A drone's arm swings 90° from straight out to hanging down; this piece joins it to the frame. Datum: hinge axis, x outward, z up.
- Frame plates at z −5 and 35, M3 screws at x −20 and −32, y ±11.5. Both plates end at x −14.5.
- Arm lug: radius 5.5, 18 wide over its 10 mm bush flanges. Pin 5 mm, with an 8 mm step at +y that bears on the bush there, and from y 14.3 a head with 10 mm flats that must not turn. Its nut and 9 mm spring washers pull from the other side, at y −14.
- Raised, the arm's 35 mm flange (centre z 18) arrives at x 5.5 and touches only above z 30.5. Hanging, its flat side stands at x −5.5.
- Latch: 10 wide, on a 3 mm dowel at x −8, z 35.5. Shut, it rests at z 31; it lifts 10.8°, until its tail (x −32, underside z 35.5) comes down to the same height. 5 mm spring at x −21, seated at z 30.
- Cable liner: 20.7 outside, along x at z 18; M3 set screw from +y at x −2.
- Loads: 14.1 N m upward, 1.8 kN clamping along the pin.
- 400 a year, outdoors.

The arm's lift has to end on a solid face, so the block's nose rises to z 40 and meets the flange about 33 mm above the pin: 14.1 / 0.033 = 430 N. Beside the latch's slot about 40 mm² touch, which gives 11 MPa. Aluminium 6061-T6 takes that easily, and it mills well in few set-ups; anodising covers the outdoors.

The fork is 18.3 mm wide, with its 0.3 mm of play on the side of the pin's head. The clamping force then squeezes only the far cheek, between washers and bush flange, and does not bend the fork. A shoulder 5.1 mm above the pin's axis catches the head's flats.

A heel runs down past the plate's corner and stops the hanging arm 18 to 28 mm below the pin. A 24 x 24 mm window lightens the body and still leaves 6 mm of thread for the lower screws and 10 for the upper. The cable way is 21 mm, with 5.5 mm of wall each side.

CAD program (FreeCAD, mm):

```python
"""Hinge block. Fork between the plates: the raised arm butts against the top of its face, the hanging one against its heel."""

import math

import FreeCAD as App
import Part
from FreeCAD import Vector

LEAD = 0.5  # lead-in chamfer
GAP = 40
PIVOT_H = 5
KNUCKLE_R = 6.5
AXIS = 18
BUTT = 5.5
BLOCK_W, BLOCK_BACK, BLOCK_TOP, NOSE_BACK, NOSE_TOP = 32, -40, GAP - PIVOT_H, -14, 40
BLOCK_WINDOW = (-25, 13, 24, 24, 4.5)  # x, z, length, height, radius
BLOCK_BOLTS = [(x, y) for x in (-20, -32) for y in (-11.5, 11.5)]
HEEL_ROOT, HEEL_PAD, HEEL_TIP, HEEL_TIP_T = -9, -18, -28, 4  # the hanging arm's stop
FORK_W, FORK_PLAY, FORK_TOP, FORK_FLOOR, FORK_R, CHEEK_Y, CHEEK_BACK = 18, 0.3, 6.5, -6.5, 2.25, 14, -8
WIRE_BORE = 21
LINER_SCREW_X = -2
PIN_D = 5
PIN_STEP = 8
PIN_FLATS = 10
LATCH_X = -8
LATCH_Z = 35.5
LATCH_SLOT = 10.2
LATCH_FLOOR = 31
DOWEL_D = 3
SPRING_X = -21
SPRING_SEAT = 30
SPRING_POCKET = 5.5
DOWEL_SEAT = DOWEL_D - 0.02
X, Y, Z = Vector(1, 0, 0), Vector(0, 1, 0), Vector(0, 0, 1)


def arc(centre, start, end):
    """The shorter arc about centre from start to end."""
    middle = (start - centre) + (end - centre)
    middle.normalize()
    return Part.Arc(start, centre + middle * (start - centre).Length, end).toShape()


def rounded_box(size, corner, axis, radius):
    """A box with its four edges along axis rounded."""
    box = Part.makeBox(*size, corner)
    edges = [e for e in box.Edges if abs(e.tangentAt(e.FirstParameter).dot(axis)) > 0.9]
    return box.makeFillet(radius, edges)


def bore(origin, normal, d, depth, lead=0.0):
    """A flat-bottomed bore down from origin, against normal, with its lead-in."""
    down = normal * -1
    hole = Part.makeCylinder(d / 2, depth - lead, origin + down * lead, down)
    if lead:
        hole = hole.fuse(Part.makeCone(d / 2 + lead, d / 2, lead, origin, down)).removeSplitter()
    return hole


def block_side():
    """Body, nose, knuckle, and the heel that hangs past the lower plate's corner."""
    # centres of the fillets between the knuckle and the two butting faces
    front_x, heel_x = BUTT + KNUCKLE_R, KNUCKLE_R - BUTT
    front = Vector(front_x, 0, math.sqrt((2 * KNUCKLE_R) ** 2 - front_x ** 2))
    heel = Vector(heel_x, 0, -math.sqrt((2 * KNUCKLE_R) ** 2 - heel_x ** 2))
    outline = Part.makePolygon([Vector(x, 0, z) for x, z in [
        (BUTT, front.z), (BUTT, NOSE_TOP), (NOSE_BACK, NOSE_TOP), (NOSE_BACK, BLOCK_TOP), (BLOCK_BACK, BLOCK_TOP),
        (BLOCK_BACK, -PIVOT_H), (NOSE_BACK, -PIVOT_H), (NOSE_BACK, HEEL_ROOT),
        (-BUTT - HEEL_TIP_T, HEEL_TIP), (-BUTT, HEEL_TIP), (-BUTT, heel.z)]])
    arcs = [
        arc(heel, Vector(-BUTT, 0, heel.z), heel * 0.5),
        arc(Vector(0, 0, 0), heel * 0.5, front * 0.5),
        arc(front, front * 0.5, Vector(BUTT, 0, front.z)),
    ]
    return Part.Face(Part.Wire(outline.Edges + arcs))


def cheek_step():
    """Knuckle and heel are narrower than the body; the shoulder over the knuckle keeps the pin's head from turning."""
    top, front, back, foot = PIN_FLATS / 2 + 0.1, 2 * KNUCKLE_R, NOSE_BACK - KNUCKLE_R, HEEL_TIP - KNUCKLE_R
    radius = 3.25
    start, end = Vector(CHEEK_BACK, 0, top - radius), Vector(CHEEK_BACK + radius, 0, top)
    outline = Part.makePolygon([
        start, Vector(CHEEK_BACK, 0, -PIVOT_H), Vector(back, 0, -PIVOT_H), Vector(back, 0, foot),
        Vector(front, 0, foot), Vector(front, 0, top), end])
    corner = arc(Vector(CHEEK_BACK + radius, 0, top - radius), end, start)
    return Part.Face(Part.Wire(outline.Edges + [corner]))


def fork_mouth():
    """The fork, open to the front; its play lies on the side of the pin's head."""
    return rounded_box((BLOCK_W, FORK_W + FORK_PLAY, FORK_TOP - HEEL_PAD),
                       Vector(FORK_FLOOR, -FORK_W / 2, HEEL_PAD), X, FORK_R)


side_face = block_side()
side_face.translate(Vector(0, -BLOCK_W / 2, 0))
block = side_face.extrude(Vector(0, BLOCK_W, 0))

x, z, length, height, radius = BLOCK_WINDOW
block = block.cut(rounded_box((length, BLOCK_W + 2, height),
                              Vector(x - length / 2, -BLOCK_W / 2 - 1, z - height / 2), Y, radius))
for side in (1, -1):
    step = cheek_step()
    step.translate(Vector(0, side * CHEEK_Y, 0))
    block = block.cut(step.extrude(Vector(0, side * BLOCK_W, 0)))
block = block.cut(fork_mouth())
block = block.cut(Part.makeBox(100, LATCH_SLOT, 20, Vector(-50, -LATCH_SLOT / 2, LATCH_FLOOR)))
block = block.cut(bore(Vector(SPRING_X, 0, LATCH_FLOOR), Z, SPRING_POCKET, LATCH_FLOOR - SPRING_SEAT))
block = block.cut(bore(Vector(BUTT, 0, AXIS), X, WIRE_BORE, BUTT - BLOCK_BACK, LEAD))
block = block.cut(bore(Vector(0, CHEEK_Y, 0), Y, PIN_STEP, CHEEK_Y, 0.3))
block = block.cut(bore(Vector(0, CHEEK_Y, 0), Y, PIN_D, 2 * CHEEK_Y))
block = block.cut(bore(Vector(LATCH_X, BLOCK_W / 2, LATCH_Z), Y, DOWEL_SEAT, BLOCK_W, 0.3))
for x, y in BLOCK_BOLTS:
    block = block.cut(Part.makeCylinder(1.5, 100, Vector(x, y, -50)))
block = block.cut(bore(Vector(LINER_SCREW_X, BLOCK_W / 2, AXIS), Y, 3, BLOCK_W / 2))

result = block.removeSplitter()
Part.show(result)
```
